This is the left wall of a six-wheeled outdoor power chair. It carries three stub axles and the edge of the top cover. Datum: floor level under the middle axle; y rearward, z up. The wall's inner face is 254 mm left of the chair's middle.

- Axle housings at y = −343, 0 and 343, z = 160: 58 mm spigot, 96 mm flange on the outer face, four M8 screws from inside on a 76 mm circle, at 45°.
- Frame: M6 screws at y = −262, 85 and 418, z = 118 and 202.
- Two chain idlers at y = ±171.5, each held by one M8 screw, adjustable from z = 167 to 216.
- Access to a pinion screw with a 29 mm washer at y = 215, z = 261; a rubber blanking plug for a 32 mm hole closes it.
- Cover: rests at z = 334; M5 screws 304 mm from the chair's middle, at y = −215, 60 and 325.
- Tyres: 320 mm diameter, inner side 271 mm from the middle.
- One wheel may carry 1,250 N, 318 mm from the middle.
- Mud and rain; 10 a year.

The wall has to hold three axles in line and also offer the cover a ledge above the tyres. One bent sheet does both. I choose 6 mm 5052-H32, laser-cut, because it takes the 9 mm inside bend without cracking.

The lip turns outward at the top and reaches 316 mm from the chair's middle. Its underside is at z = 328, 8 mm above the tyres, so it also catches mud from the inner 45 mm of each tyre; the outer 49 mm throw past it. It ends 9 mm behind the rear axle, so mud that rises behind the rear tyre passes it too. It is tapped M5 for the cover.

The housing holes are 58.2 mm, so the spigots locate the axles and the 9 mm screw holes only clamp. Two upright slots, 9 mm wide, let the idlers move 49 mm and be set from outside. With only a washer under the screw's head, over half of each 58 mm slot stays open, and the tyres throw mud through it onto the chains. So I ask the idlers' designer for a 2 mm aluminium strip, 25 x 115 mm with a 9 mm hole in its middle, under each head in place of the washer. Held upright while the screw is tightened, it reaches 57.5 mm each way; the slot's far end is never more than 53.5 mm from the screw, so it covers the slot at every setting. The wall's outer face is flat and free for it from z = 109 to 274. A 32 mm hole lets the pinion's washer through.

The lower edge runs at z = 100 and rises to 130 ahead of the front axle. The edges that a hand meets are broken before the plate is powder coated. The housing holes and the M5 threads are masked, as 0.1 mm of coat all round would use up the spigots' whole gap.

The model, in CadQuery:

```python
"""Left side plate. x runs outward from its inner face, 254 mm left of the chair's middle; y and z are the brief's."""

import math
import cadquery as cq

SIDES = (1, -1)  # above and below the axles, or behind and ahead of the middle one
CLEAR = {3: 3.4, 4: 4.5, 5: 5.5, 6: 6.6, 8: 9, 10: 10.2}  # holes for screws; tapped holes stand at the thread's size
CHAIN_08B = (12.7, 8.5, 7.8, 11.8, 3, 7.2)
TYRE_R = 160
AXLE_Z = TYRE_R
AXLE_STEP = 27 * CHAIN_08B[0]
AXLES_Y = (-AXLE_STEP, 0, AXLE_STEP)
HOUSING_PILOT = 58
HOUSING_SCREW_R = 38
TENSIONER_Y, TENSIONER_Z, TENSIONER_LIFT = AXLE_STEP / 2, 166.8, 49  # at the top of its slot it takes in 14 mm of chain, more than a half link
PLATE_X, PLATE_T, PLATE_BEND = 254, 6, 9
PLATE_FRONT, PLATE_REAR, PLATE_NOSE_LOW, PLATE_NOSE_HIGH = -437, 442, 130, 303
LIP_Z, LIP_X, LIP_FRONT, LIP_REAR = 334, 316, -392, 352
FLOOR_Z = 100
PLUG_D = 32
TUBE_W = 30
FRAME_REAR = 433
CROSS_Y = (-262, 85, FRAME_REAR - TUBE_W / 2)
END_SCREW_STEP = 42
GEAR_Y = 215
GEAR_Z = 261
COVER_SCREW_X, COVER_SCREWS_Y = 304, (-215, 60, 325)


def rounded_outline(r, *corners):
    """A plate's outline; a corner is (x, y), or (x, y, its own radius)."""
    points = [c[:2] for c in corners]
    outline = cq.Sketch().polygon(points + points[:1])
    for c in corners:
        if radius := c[2] if len(c) > 2 else r:
            outline = outline.reset().vertices(cq.selectors.NearestToPointSelector((*c[:2], 0))).fillet(radius)
    return outline.reset()


def make_left_side_plate():
    bend_z, bend_x = LIP_Z - PLATE_T - PLATE_BEND, PLATE_T + PLATE_BEND
    reach, step = LIP_X - PLATE_X, bend_z - 8
    diagonal = math.sqrt(0.5)
    screw = HOUSING_SCREW_R * diagonal

    plate = (
        cq.Workplane("YZ")
        .placeSketch(rounded_outline(
            6, (PLATE_FRONT, PLATE_NOSE_LOW), (LIP_FRONT, PLATE_NOSE_LOW), (-AXLE_STEP, FLOOR_Z, 30), (PLATE_REAR, FLOOR_Z), (PLATE_REAR, 225, 30),
            (LIP_REAR, step), (LIP_REAR, bend_z, 0), (LIP_FRONT, bend_z, 0), (LIP_FRONT, step), (PLATE_FRONT, PLATE_NOSE_HIGH)))
        .extrude(PLATE_T)
    )
    cutouts = (
        cq.Workplane("YZ")
        .pushPoints([(y, AXLE_Z) for y in AXLES_Y])
        .circle(HOUSING_PILOT / 2 + 0.1)
        .extrude(PLATE_T)
        .pushPoints([(y + j * screw, AXLE_Z + k * screw) for y in AXLES_Y for j in SIDES for k in SIDES])
        .circle(CLEAR[8] / 2)
        .extrude(PLATE_T)
        .pushPoints([(y, AXLE_Z + k * END_SCREW_STEP) for y in CROSS_Y for k in SIDES])
        .circle(CLEAR[6] / 2)
        .extrude(PLATE_T)
        .pushPoints([(k * TENSIONER_Y, TENSIONER_Z + TENSIONER_LIFT / 2) for k in SIDES])
        .slot2D(TENSIONER_LIFT + CLEAR[8], CLEAR[8], 90)  # a strip under each idler's screw covers it
        .extrude(PLATE_T)
        .pushPoints([(GEAR_Y, GEAR_Z)])
        .circle(PLUG_D / 2)
        .extrude(PLATE_T)
    )
    bend = (
        cq.Workplane("XZ", origin=(0, LIP_REAR, 0))
        .moveTo(0, bend_z)
        .threePointArc((bend_x - bend_x * diagonal, bend_z + bend_x * diagonal), (bend_x, LIP_Z))
        .lineTo(bend_x, LIP_Z - PLATE_T)
        .threePointArc((bend_x - PLATE_BEND * diagonal, bend_z + PLATE_BEND * diagonal), (PLATE_T, bend_z))
        .close()
        .extrude(LIP_REAR - LIP_FRONT)
    )
    lip = (
        cq.Workplane("XY", origin=(0, 0, LIP_Z - PLATE_T))
        .placeSketch(rounded_outline(0, (bend_x, LIP_FRONT), (reach, LIP_FRONT, 38), (reach, LIP_REAR, 10), (bend_x, LIP_REAR)))
        .extrude(PLATE_T)
    )
    cover_holes = (
        cq.Workplane("XY", origin=(0, 0, LIP_Z - PLATE_T))
        .pushPoints([(COVER_SCREW_X - PLATE_X, y) for y in COVER_SCREWS_Y])
        .circle(5 / 2)
        .extrude(PLATE_T)
    )
    return plate.cut(cutouts).union(bend).union(lip.cut(cover_holes))


result = make_left_side_plate()
```
